- Leads one end of a plotter's drive belt out of a slot in the arm and through the head's back plate, where a clamp holds it. Two are used, facing opposite ways.
- Datum: the arm's centre line at the head's middle; x along the arm, y to the rear.
- Arm: rear face at y = 10, slot mouth 6.2 mm high. The belt arrives along the slot from +x with its smooth back at y = 6.75.
- Back plate: y = 12 to 17, with a window out to x = 11, 5.4 mm high, but 6.8 mm high out to x = 7.4, where the belt passes. A hole for an M2.5 screw at x = 20.5; the same screw holds the clamp.
- The belt must leave toward +x, flat on the plate's rear face, teeth outward. It is 6 mm wide, pitch 2 mm.
- The other grip's belt fills the space beyond x = 0.
- Belt pull up to 29 N. 3,000 a year.

Turning the belt back on itself puts its pull on both runs, up to 2 x 29 = 58 N toward +x. The grip must take that in a slot only 6.2 mm high, so I cut it from 5 mm S235 steel.

A round nose fills the distance from the belt's back to the plate's rear face: (17 - 6.75) / 2 gives a 5.1 mm radius. The belt makes a half turn on it and comes out level with the plate.

Behind the nose a heel sits in the window and bears on its end at x = 11. The pull seats it there, so the M2.5 screw has only to keep the grip in place and press the clamp on the belt. That screw enters a toe, 5.25 mm thick, which lies against the plate's inner face and is tapped right through.

The profile is laser-cut, with the heel's and toe's outer corners rounded to 1 mm. Tumbling removes edges that would cut the belt, and zinc plating stops rust.

CAD program (build123d, mm):

```python
"""Belt grip. Reaches into the arm's rear slot and leads one end of the X belt out of it. The belt's pull seats the heel in its window."""

import math
from build123d import *

M2_5 = 2.5
CELL = 20
PLATE_T = 5
PLATE_GAP = 2
PLATE_IN = CELL / 2 + PLATE_GAP
PLATE_OUT = PLATE_IN + PLATE_T
BELT_PITCH = 2
BELT_BACK = 0.38
PULLEY_TEETH = 20
PITCH_R = PULLEY_TEETH * BELT_PITCH / (2 * math.pi)
GRIP_T = 5
GRIP_NOSE_X = 7
GRIP_HEEL_X = 11
GRIP_TOE_X = 24
GRIP_PITCH = 41
GRIP_EDGE = 1
GRIP_Y = PITCH_R + BELT_BACK
GRIP_R = (PLATE_OUT - GRIP_Y) / 2


def span(x0, x1, y0, y1):
    """A rectangle between two pairs of edges."""
    with BuildSketch() as s:
        with Locations((x0, y0)):
            Rectangle(x1 - x0, y1 - y0, align=Align.MIN)
    return s.sketch


def grip_outline():
    """Seen from above, about the head's middle and the arm's centre line: a round nose, a heel in the back plate's window, and a toe for the screw."""
    with BuildSketch() as s:
        with Locations((GRIP_NOSE_X, GRIP_Y + GRIP_R)):
            Circle(GRIP_R)
        add(span(GRIP_NOSE_X, GRIP_TOE_X, GRIP_Y, PLATE_OUT))
        add(span(GRIP_HEEL_X, GRIP_TOE_X, PLATE_IN, PLATE_OUT), mode=Mode.SUBTRACT)
        fillet(s.vertices().group_by(Axis.X)[-1] + s.vertices().sort_by_distance((GRIP_HEEL_X, PLATE_OUT, 0))[:1], GRIP_EDGE)
    return s.sketch


UP = (0, 0, 0)
BACK = (-90, 0, 0)


def at(x, y, z, way=UP, turn=0):
    """A place with the piece's z along that way, turned about it."""
    return Location((x, y, z), way) * Rotation(0, 0, turn)


with BuildPart() as p:
    extrude(grip_outline(), GRIP_T / 2, both=True)
    with Locations(at(GRIP_PITCH / 2, PLATE_IN, 0, BACK)):
        Hole(M2_5 / 2, PLATE_IN - GRIP_Y)

result = p.part
```
